A control cabinet needs a bottom that keeps cardboard dust out and carries nothing heavier than loose cables and a dropped tool; 60 are needed a year. It lies inside a shell that measures 319.6 x 1,007.6 mm inside, with corners of radius 58.8, on a level frame of welded steel tubes. Six 40 mm square posts rise from that frame through the floor's plane: measured from the shell's middle, four stand 139.8 mm to front and back and 400 mm to each side, and two more in the back row 130 mm to each side. The floor also needs a point for an M6 earth stud, clear of the tubes.

The frame carries the floor along its long edges and the load is small, so 1.2 mm sheet is enough. I choose DC01 steel because it welds straight to the steel frame and takes the same powder coat as the shell. It's a flat laser-cut blank with no bends.

The outline is 318.6 x 1,006.6 mm with corners of 58.3, which leaves 0.5 mm to the shell all round. The shell then goes round the sheet without trimming.

Each post gets a notch 41 mm wide, 0.5 mm clear on each side. The posts stand against the shell, so the notches run out through the long edges.

The M6 earth stud is welded onto the upper face by capacitor discharge, 280 mm from the middle towards one end and 21 mm in front of the centre line, on open sheet. A flush press-in M6 stud needs sheet of at least 1.6 mm, and this is 0.4 mm thinner, so such a stud could work loose and break the cabinet's earth. The weld suits 1.2 mm sheet and needs no hole; the laser only marks the spot. The stud goes on before the powder coat, and a cap keeps its thread and foot bare for the earth wire. It's a bought piece, so the model below is the sheet alone.

The model, in FreeCAD:

```python
"""Cabinet floor. The shell's middle is at x = 79, y = 0; the front is toward +x, and the underside is z = 0."""

import FreeCAD as App
import Part
from FreeCAD import Vector


def grid(us, vs):
    return [(u, v) for u in us for v in vs]


def both(size, middle=0):
    return (middle - size, middle + size)


SKIN = 1.2
BACK, FRONT, CAB_HALF, CAB_CORNER = -82, 240, 505, 60
OUTRIGGER_Y = 400
CAGE = 40
CAGE_X = (BACK + SKIN + CAGE / 2, FRONT - SKIN - CAGE / 2)
ARM_POST_Y = 130
# the M6 earth stud is welded on top at (100, -280); the laser's mark for it isn't drawn


def block(x, y, z):
    return Part.makeBox(x[1] - x[0], y[1] - y[0], z[1] - z[0], Vector(x[0], y[0], z[0]))


inset = SKIN + 0.5
floor = block((BACK + inset, FRONT - inset), both(CAB_HALF - inset), (0, SKIN))
corners = [e for e in floor.Edges if e.BoundBox.ZLength > SKIN / 2]
floor = floor.makeFillet(CAB_CORNER - inset, corners)
for x, y in grid(CAGE_X, both(OUTRIGGER_Y)) + grid(CAGE_X[:1], both(ARM_POST_Y)):
    floor = floor.cut(block(both(CAGE / 2 + 0.5, x), both(CAGE / 2 + 0.5, y), (0, SKIN)))

result = floor
Part.show(result)
```
